In a gripper's double-acting cylinder, this piece turns air at up to 6.5 bar into a 7.15 mm stroke and carries the springs that close the jaws. From the base's floor, where it rests when closed, the room is 41 mm across up to 17 mm and 44 mm above that, with a roof at 30.5 mm; air for the upstroke enters at the side, 7 mm up. Two nested springs, 29 mm outside, need 25.5 mm below the roof when closed, a 16.9 mm spacer stands on the piston with its end at 4 mm, held by an M5 countersunk screw from below with an 11.2 mm head, and a 40 × 2 O-ring and a 38 × 32 × 3 mm ring magnet must both run above 17 mm. It lands with 1,217 N; 1,500 are made a year.

The springs must sit at 5 mm while seal and magnet run above 17 mm, so the piston is a cup with a rim at its top. It is turned from 6061-T6 and hard-anodised for wear. Turning the rim, groove, magnet seat and spacer's pilot in one holding keeps them concentric.

- The cup is 34 mm outside and 30 mm inside, which guides the 29 mm spring and leaves 3.5 mm all round for air.
- The rim is 43.85 mm across. Its groove, 40.6 mm at the bottom, squeezes the 2 mm ring to 1.7 mm, or 15%.
- The magnet lies in a seat in the top face, with 1.2 mm of metal between it and the groove.
- The floor is 5 mm thick, with a 1 mm deep pilot for the spacer and a countersink that swallows the screw's head.
- An 18 mm pad, 0.6 mm high, meets the base, so air can get under the rest. It lands with 1,217 / 149 = 8 MPa.

The model, in CadQuery:

```python
"""Piston."""

import cadquery as cq

EDGE = 0.3  # broken edges and small lead-ins
LEAD_IN = 0.5
BORE_D = 44.0
M5_CLEAR = 5.5
PISTON_D, PISTON_H, PISTON_RIM, PISTON_FLOOR = BORE_D - 0.15, 22.8, 5.3, 5.0
CUP_D, CUP_BORE, PAD_D, PAD_H = 34.0, 30.0, 18.0, 0.6
PISTON_GROOVE_D, PISTON_GROOVE_W = 40.6, 2.65  # for an O-ring 40 x 2
PISTON_GROOVE_Z = 20.0
PISTON_SINK_D, PILOT_D, PILOT_DEPTH = 11.6, 17.0, 1.0
MAGNET_D = 38.0
MAGNET_H = 3.0
MAGNET_SEAT_D = MAGNET_D + 0.15

rim, cup, bore, rim_low = PISTON_D / 2, CUP_D / 2, CUP_BORE / 2, PISTON_H - PISTON_RIM
seat, seat_z, pilot = MAGNET_SEAT_D / 2, PISTON_H - MAGNET_H, PILOT_D / 2

profile = [
    # pad and cup
    (0, 0), (PAD_D / 2, 0), (PAD_D / 2 + PAD_H, PAD_H),
    (cup - LEAD_IN, PAD_H), (cup, PAD_H + LEAD_IN), (cup, rim_low),
    # rim
    (rim - EDGE, rim_low), (rim, rim_low + EDGE),
    (rim, PISTON_H - EDGE), (rim - EDGE, PISTON_H),
    # magnet seat
    (seat + EDGE, PISTON_H), (seat, PISTON_H - EDGE), (seat, seat_z),
    # bore
    (bore + EDGE, seat_z), (bore, seat_z - EDGE), (bore, PISTON_FLOOR),
    # pilot
    (pilot + EDGE, PISTON_FLOOR), (pilot, PISTON_FLOOR - EDGE),
    (pilot, PISTON_FLOOR - PILOT_DEPTH), (0, PISTON_FLOOR - PILOT_DEPTH),
]

groove = (
    cq.Workplane("XZ")
    .moveTo(PISTON_GROOVE_D / 2, PISTON_GROOVE_Z)
    .rect(PISTON_RIM, PISTON_GROOVE_W, centered=(False, True))
    .revolve(360, (0, 0), (0, 1))
)

piston = (
    cq.Workplane("XZ")
    .polyline(profile)
    .close()
    .revolve(360, (0, 0), (0, 1))
    .cut(groove)
    .faces("<Z")
    .workplane(origin=(0, 0, 0))
    .cskHole(M5_CLEAR, PISTON_SINK_D, 90)
)

result = piston
```
